The user slides a lid with 2.5 N, presses a screen and a key, and wipes up spills on this fixed deck of a bench spectrophotometer (3,000 a year). In mm from the case's middle and the table, it lies on a 6.4 ledge in a 424 x 393 opening from y -179; the lid's edges run 148 at radius 1,223 about y 150, z -1,026, left of x -3, notched 2.6 wide at x -8, above a dark well whose rim, x -179 to -8 and y -162 to -8, ends at radius 1,219.8. It holds a 165 x 120 x 2 screen with a 157 x 104 body at (88.5,-63), a 10.7 key at (21,-142), 12 mm grommets for 3 mm thickness at (30,170) and (130,170) for the lamp panel's pegs, a cover panel with screws at (-180,196), (-20,196) and (7,40) and a tongue under the deck's frame at (-194,28), and a switch bracket at (34.5,188) and (50.5,188), z 198, and opens over the lamps from (88,78) to (190,152).

Lid, screen, key and panels all need seats at different levels. An injection moulding in PC-ABS V0 gives them in one piece: a 2.5 mm skin that steps down from level to level, so no seat becomes a thick block.

The lid's track lies 11 mm below the outer frame. A rail 2 mm wide and 2.5 mm high stands on it at x -8 and leaves 0.3 mm on each side in the lid's notches. It alone steers the lid.

Round the well's opening a 1.6 mm collar hangs 2.8 mm below the skin. It overlaps the well's rim by 2.1 mm, so light cannot pass straight through the gap between them.

The screen's seat is flat although the deck is curved. Its 159 x 107 mm opening passes the body and leaves 3 mm under the glass at each side for bonding. The skin thickens to about 3 mm at the grommets, as they require. Bosses for key board and switch bracket are underneath, where their screws are hidden.

The part in FreeCAD (millimetres):

```python
"""Deck."""

import math

import FreeCAD as App
import Part
from FreeCAD import Vector

DECK = (212, -179, 214, 900, 2900, 35, 8)
FIELD = (201, -168, 203, 890, 2900, 25, 5)  # inside the deck's frame
WIDEST_Y = 230
SKIN = 2.5
ARC_R, APEX_Y, APEX_Z = 1230, 150, 204  # the arc on which the lid runs; levels are measured from it
FRAME = 4
BEZEL = 0.8
TRACK = -7
TRACK_X = -3
LID_RAIL_X = -8
DISPLAY_AT, GLASS, DISPLAY_BODY = (88.5, -63), (165, 120, 2), (157, 104, 10)
KEY_AT, KEY_D, KEY_BOARD_Z = (21, -142), 11, 152
HATCH = (88, 190, 78, 152)  # over the lamps
PEGS = [(30, 170), (130, 170)]
PEG_END = 197
INTERLOCK_AT, INTERLOCK_SEAT = (PEGS[0][0] + 12.5, PEGS[0][1], PEG_END - 9.4), 198  # the first peg presses its lever
V3 = (27.8, 15.9, 10.3)
GUIDE_BOSSES = [(-180, 195.6), (-20, 195.6)]
GUIDE_TAB = (7, 40)
Z_AXIS = Vector(0, 0, 1)
TONGUE = App.Placement(Vector(-194, 28, 0), App.Rotation(Z_AXIS, 4))
KEY_SCREWS = [(KEY_AT[0] + x, KEY_AT[1]) for x in (-13, 13)]
PCB = 1.6
MOUTH = [(-178, -10, 34), (-171, -136, 22), (-90, -156, 200), (-11, -160, 10), (-11, -14, 22)]  # x, y, corner radius
MOUTH_LUGS = [
    App.Placement(Vector(-11, -89, 0), App.Rotation(Z_AXIS, 90)),
    App.Placement(Vector(-66, -157, 0), App.Rotation(Z_AXIS, -3)),
]
LUG = [(-33, -2, 0.5), (33, -2, 0.5), (24, 3, 6), (-24, 3, 6)]
ANGLE_T = 3
FOOT_HOLES = {"switch": [(10, -8), (10, 8)]}
CLEAR, PILOT = 3.4, 2.4  # for M3 and 2.9 screws


def arc_z(y, level=0):
    return APEX_Z - ARC_R + math.sqrt((ARC_R + level) ** 2 - (y - APEX_Y) ** 2)


def on_arc(x, y, level):
    tilt = math.degrees(math.asin((APEX_Y - y) / ARC_R))
    return App.Placement(Vector(x, y, arc_z(y, level)), App.Rotation(Vector(1, 0, 0), tilt))


DISPLAY = on_arc(*DISPLAY_AT, -2.7)
TAB_Z, GUIDE_SEAT = round(arc_z(GUIDE_TAB[1], BEZEL) + 1), APEX_Z + TRACK - 4
SWITCH_BOSSES = [(INTERLOCK_AT[0] + y, INTERLOCK_AT[1] + V3[2] / 2 + ANGLE_T + x) for x, y in FOOT_HOLES["switch"]]


def heading(v):
    return math.degrees(math.atan2(v.y, v.x))


def line_between(arc, following):
    return Part.makeLine(arc.valueAt(arc.LastParameter), following.valueAt(following.FirstParameter))


def plan(outline, inset=0):
    """Outline of bowed front, bowed flanks and straight rear, with rounded corners."""
    half, front, rear, bow, flank, r_front, r_rear = outline
    bow_centre = Vector(0, front + bow, 0)
    flank_centre = Vector(half - flank, WIDEST_Y, 0)

    # the front corner's arc touches both the bow and the flank
    across = flank_centre - bow_centre
    span = across.Length
    across.normalize()
    along = ((bow - r_front) ** 2 - (flank - r_front) ** 2 + span ** 2) / (2 * span)
    aside = math.sqrt((bow - r_front) ** 2 - along ** 2)
    front_centre = bow_centre + across * along + Vector(-across.y, across.x, 0) * aside

    # the rear corner's arc touches the flank and the straight rear
    rear_y = rear - r_rear
    rear_x = flank_centre.x + math.sqrt((flank - r_rear) ** 2 - (rear_y - WIDEST_Y) ** 2)
    rear_centre = Vector(rear_x, rear_y, 0)

    a_bow = heading(front_centre - bow_centre)
    a_front = heading(front_centre - flank_centre)
    a_rear = heading(rear_centre - flank_centre)
    right = [
        (front_centre, r_front, a_bow, a_front),
        (flank_centre, flank, a_front, a_rear),
        (rear_centre, r_rear, a_rear, 90),
    ]
    left = [(Vector(-c.x, c.y, 0), r, 180 - end, 180 - start) for c, r, start, end in reversed(right)]
    ring = right + left + [(bow_centre, bow, 180 - a_bow, 360 + a_bow)]
    arcs = [Part.makeCircle(r - inset, c, Z_AXIS, start, end) for c, r, start, end in ring]
    return Part.Wire(arcs[:3] + [line_between(arcs[2], arcs[3])] + arcs[3:])


def rounded(corners, grow=0):
    """A convex polygon of (x, y, radius) corners, counterclockwise, grown all round."""
    points = [Vector(x, y, 0) for x, y, r in corners]
    arcs = []
    for i, (x, y, r) in enumerate(corners):
        before = points[i] - points[i - 1]
        after = points[(i + 1) % len(points)] - points[i]
        n1 = Vector(before.y, -before.x, 0)
        n2 = Vector(after.y, -after.x, 0)
        n1.normalize()
        n2.normalize()
        centre = points[i] - (n1 + n2) * (r / (1 + n1.dot(n2)))
        arcs.append(Part.makeCircle(r + grow, centre, Z_AXIS, heading(n1), heading(n2)))
    edges = []
    for arc, following in zip(arcs, arcs[1:] + arcs[:1]):
        edges += [arc, line_between(arc, following)]
    return Part.Wire(edges)


def rect(x0, x1, y0, y1, r=0):
    corners = [(x0, y0), (x1, y0), (x1, y1), (x0, y1)]
    if r:
        return rounded([(x, y, r) for x, y in corners])
    return Part.makePolygon([Vector(x, y, 0) for x, y in corners + corners[:1]])


def patch(at, w, h, r=0):
    return rect(at[0] - w / 2, at[0] + w / 2, at[1] - h / 2, at[1] + h / 2, r)


def prism(outline, z0, z1):
    """The outline, filled and extruded from z0 to z1."""
    return Part.Face(outline).translated(Vector(0, 0, z0)).extrude(Vector(0, 0, z1 - z0))


def drafted(outline, z0, z1, draft):
    """A prism that narrows toward z1; outline is a function of the inset."""
    inset = abs(z1 - z0) * math.tan(math.radians(draft))
    start = outline(0).translated(Vector(0, 0, z0))
    end = outline(inset).translated(Vector(0, 0, z1))
    return Part.makeLoft([start, end], True, True)


def pins(points, d, z0, z1, draft=0):
    """Round bosses or holes, d across at z0; they narrow toward z1."""
    h, way = abs(z1 - z0), Vector(0, 0, z1 - z0)
    if draft:
        r_end = d / 2 - h * math.tan(math.radians(draft))
        return [Part.makeCone(d / 2, r_end, h, Vector(x, y, z0), way) for x, y in points]
    return [Part.makeCylinder(d / 2, h, Vector(x, y, z0), way) for x, y in points]


def pin(d, z0, z1, draft=0, at=(0, 0)):
    return pins([at], d, z0, z1, draft)[0]


def below(level):
    """All that lies under a level of the top's arc."""
    front, middle, rear = [Vector(-340, y, arc_z(y, level)) for y in (-320, 0, 320)]
    arc = Part.Arc(front, middle, rear).toShape()
    rest = Part.makePolygon([rear, Vector(-340, 320, 0), Vector(-340, -320, 0), front])
    return Part.Face(Part.Wire([arc] + rest.Edges)).extrude(Vector(680, 0, 0))


def track(depth):
    """The recess in which the lid runs, widened by a depth."""
    half, *rest = FIELD
    field = drafted(lambda inset: plan((half - 2.5, *rest), inset - depth), 220, 140, 0.6)
    side = drafted(lambda inset: rect(-300, TRACK_X + 0.5 + depth - inset, -300, 300), 220, 140, 0.6)
    return field.common(side)


def tray(depth):
    """All that lies under the deck's top, lowered by a depth."""
    def seat(inset):
        grow = depth - inset
        return patch((DISPLAY_AT[0], DISPLAY_AT[1] - 0.2), GLASS[0] + 1.2 + 2 * grow, GLASS[1] - 0.2 + 2 * grow, 2 + grow)

    field = drafted(lambda inset: plan(FIELD, inset - 0.5 - depth), 220, 140, 0.6)
    over_glass = prism(patch((0, 0), 200, 200), -depth, 30).transformed(DISPLAY.toMatrix())
    solid = below(FRAME - depth)
    solid = solid.cut(field.cut(below(BEZEL - depth)))
    solid = solid.cut(track(depth).cut(below(TRACK - depth)))
    return solid.cut(drafted(seat, 205, 150, 0.6).common(over_glass))


def tongue_window():
    window = drafted(lambda inset: rect(-4.1 + inset, 3.7 - inset, -13.5 + inset, 13.5 - inset), 186, 205, 3)
    return window.transformed(TONGUE.toMatrix()).common(below(FRAME - SKIN))


under = BEZEL - SKIN / 2
part = prism(plan(DECK, 0.4), 100, 220).common(tray(0))
part = part.cut(tray(SKIN))

# the lid's rail
rail = prism(rect(LID_RAIL_X - 1, LID_RAIL_X + 1, FIELD[1] - 0.5, 194), 140, 220)
part = part.fuse(rail.common(below(TRACK + 2.5)).cut(below(TRACK - 1)))

# light trap
trap = prism(rounded(MOUTH, 6.8), 140, 220)
part = part.fuse(trap.common(below(TRACK - 1)).cut(below(TRACK - SKIN - 2.8)))
part = part.cut(prism(rounded(MOUTH, 5.2), 140, 220).common(below(TRACK - SKIN)))

# rib beside the display
rib = drafted(
    lambda inset: rect(TRACK_X + 0.3 + inset, TRACK_X + 2.7 - inset, FIELD[1] + inset, FIELD[2] - inset),
    200, 135, 0.5,
)
part = part.fuse(rib.common(below(TRACK - 1)).cut(below(TRACK - 14)))

lugs = [prism(rounded(LUG), 130, 230).transformed(p.toMatrix()) for p in MOUTH_LUGS]
part = part.cut(prism(rounded(MOUTH), 140, 220).cut(lugs))
part = part.cut(prism(patch((DISPLAY_AT[0], DISPLAY_AT[1] + 1), DISPLAY_BODY[0] + 2, DISPLAY_BODY[1] + 3, 1), 140, 220))
part = part.cut([prism(rect(*HATCH, 8), 140, 220), tongue_window()])

for boss in pins(KEY_SCREWS, 6, KEY_BOARD_Z + PCB, 180, -0.5) + [pin(KEY_D + 3.4, KEY_BOARD_Z + 10.5, 180, -1, KEY_AT)]:
    part = part.fuse(boss.common(below(under)))
part = part.cut(
    pins(KEY_SCREWS, PILOT, KEY_BOARD_Z + PCB, KEY_BOARD_Z + 14, 0.5)
    + [pin(KEY_D, KEY_BOARD_Z + 9, 180, -0.5, KEY_AT)]
)

part = part.fuse(
    pins(PEGS, 20, APEX_Z + BEZEL - 2.5, APEX_Z + BEZEL + 0.5)
    + [pin(6.5, TAB_Z - 3, TAB_Z - 10, 1, GUIDE_TAB), pin(8, TAB_Z - 2, TAB_Z, 1, GUIDE_TAB)]
)
part = part.fuse(
    pins(GUIDE_BOSSES, 7, GUIDE_SEAT, GUIDE_SEAT + 1.5)
    + pins(SWITCH_BOSSES, 6.5, APEX_Z - 1, INTERLOCK_SEAT, 1)
    + pins(SWITCH_BOSSES, 6, APEX_Z - 1, APEX_Z + 2.8, 1)
)
part = part.cut(pins(SWITCH_BOSSES, PILOT, INTERLOCK_SEAT, INTERLOCK_SEAT + 7.2))
part = part.cut(
    pins(PEGS, 12, 190, 220)
    + pins(GUIDE_BOSSES, CLEAR, 190, 220)
    + [pin(PILOT, TAB_Z, TAB_Z - 8.5, 0.5, GUIDE_TAB)]
)

result = part.removeSplitter()
Part.show(result)
```
